At the upper rear of a machine's wooden enclosure, something must keep the two sides 419 mm apart and give the rear panel's upper edge a hold.

Datum: the line between the two M5 screws, one through each side. The panel's inner face lies 15 mm behind this line. Three M3 screws come through the panel at the line's height, 170 and 30 mm left of the middle and 170 mm right of it. The roof is 15 mm above the line, and cables pass 19 mm below.

The machines are rented out and get shoved along benches by their backs: reckon with 150 N forward on the middle of the panel's edge. Make 1,000 a year, from what a small machine shop has on the rack.

This is a straight beam with threads in three faces, so a sawn length of 6061 flat bar does it, tapped in a jig. Nothing needs milling.

The bar is 30 x 12 mm and lies flat, so that its 30 mm stand against the shove. With free ends, 150 N in the middle bends it 150 x 419³ / (48 x 69,000 x 27,000) = 0.12 mm. Stood on edge, the same bar would bend 6 times as much.

With the M5 threads on its middle line, the bar's rear face comes exactly to the panel, 15 mm behind. The 12 mm thickness leaves 3.5 mm of metal above and below each M5 thread, 9 mm to the roof and 13 mm to the cables. The M5 threads are 14 mm deep and the M3 threads 8 mm.

The part in build123d (millimetres):

```python
"""Top rail."""

from typing import NamedTuple
from build123d import *

LEFT = (-1, 0, 0)
RIGHT = (1, 0, 0)
BACK = (0, 1, 0)
PITCH = {3: 0.5, 4: 0.7, 5: 0.8, 6: 1.0}
CLEARANCE = {3: 3.4, 4: 4.5, 5: 5.3, 6: 6.6}
COUNTERBORE = {3: 6.5, 4: 8, 5: 10, 6: 11}
COUNTERSINK = 2.24  # ISO 10642 head, in diameters
DRILL_POINT = 0.3  # length of a 118 degree point, in diameters
LEAD_IN = 0.5


class Holes(NamedTuple):
    """Like holes in one face. kind: drill, clear, cbore, csk, tap, ream, recess (flat floor) or seat (bored, with a lead-in)."""

    kind: str
    size: float
    out: tuple
    points: list
    depth: float
    blind: bool = False

    @property
    def drill(self):
        if self.kind in ("clear", "cbore", "csk"):
            return CLEARANCE[self.size]
        if self.kind in ("tap", "ream"):
            return round(self.size - (PITCH[self.size] if self.kind == "tap" else 0.1), 1)
        return round(self.size, 2)

    @property
    def drill_depth(self):
        spare = 3 * PITCH[self.size] if self.kind == "tap" else 1 if self.kind == "ream" else 0
        return self.depth + spare * self.blind

    @property
    def sink(self):
        return self.size + 0.5 if self.kind == "cbore" else 0

    def seats(self, place, lift=0):
        """Where the screws' heads bear, with the piece at place."""
        return [place * Plane(p, z_dir=self.out).location * Pos(0, 0, lift - self.sink) for p in self.points]


WIDTH = 445
SIDE_T = 13
HALF_IN = WIDTH / 2 - SIDE_T
PANEL_SCREW_X = (-170, -30, 170)
TOP_RAIL_W = 30
TOP_RAIL_T = 12
TOP_RAIL_HOLES = {
    "left": Holes("tap", 5, LEFT, [(-HALF_IN, 0, 0)], 14, True),
    "right": Holes("tap", 5, RIGHT, [(HALF_IN, 0, 0)], 14, True),
    "panel": Holes("tap", 3, BACK, [(x, TOP_RAIL_W / 2, 0) for x in PANEL_SCREW_X], 8, True),
}


def outline(corners):
    """A sketch through corners (x, y) or (x, y, radius)."""
    with BuildSketch() as shape:
        Polygon(*[c[:2] for c in corners], align=None)
        for x, y, *radius in corners:
            if radius and radius[0]:
                fillet(shape.vertices().sort_by_distance((x, y, 0))[0], radius[0])
    return shape.sketch


def turned(profile, mode=Mode.ADD):
    """Revolves corners (radius, z) about Z."""
    revolve(Plane.XZ * outline(profile), Axis.Z, mode=mode)


def hole_section(holes):
    """Corners (radius, z) of one hole, its mouth at z = 0."""
    r, full, size = holes.drill / 2, holes.drill_depth, holes.size
    mouth = [(r, 0)]
    if holes.kind in ("tap", "ream"):
        mouth, r = ([(size / 2, 0), (size / 2, -holes.depth), (r, -holes.depth)], r) if holes.blind else ([(size / 2, 0)], size / 2)
    elif holes.kind == "cbore":
        mouth = [(COUNTERBORE[size] / 2, 0), (COUNTERBORE[size] / 2, -holes.sink), (r, -holes.sink)]
    elif holes.kind == "csk":
        mouth = [(COUNTERSINK * size / 2, 0), (r, r - COUNTERSINK * size / 2)]
    elif holes.kind == "seat":
        mouth = [(r + LEAD_IN, 0), (r, -LEAD_IN)]
    floor = [(r, LEAD_IN - full), (r + LEAD_IN, -full)] if holes.kind == "seat" and not holes.blind else [(r, -full)]
    point = DRILL_POINT * holes.drill if holes.blind and holes.kind not in ("seat", "recess") else 0
    return [(0, 0), *mouth, *floor, (0, -full - point)]


def drill(*groups):
    for holes in groups:
        with BuildPart() as tool:
            turned(hole_section(holes))
        with Locations(*[Plane(p, z_dir=holes.out) for p in holes.points]):
            add(tool.part, mode=Mode.SUBTRACT)


with BuildPart() as part:
    Box(2 * HALF_IN, TOP_RAIL_W, TOP_RAIL_T)
    drill(*TOP_RAIL_HOLES.values())

result = part.part
```
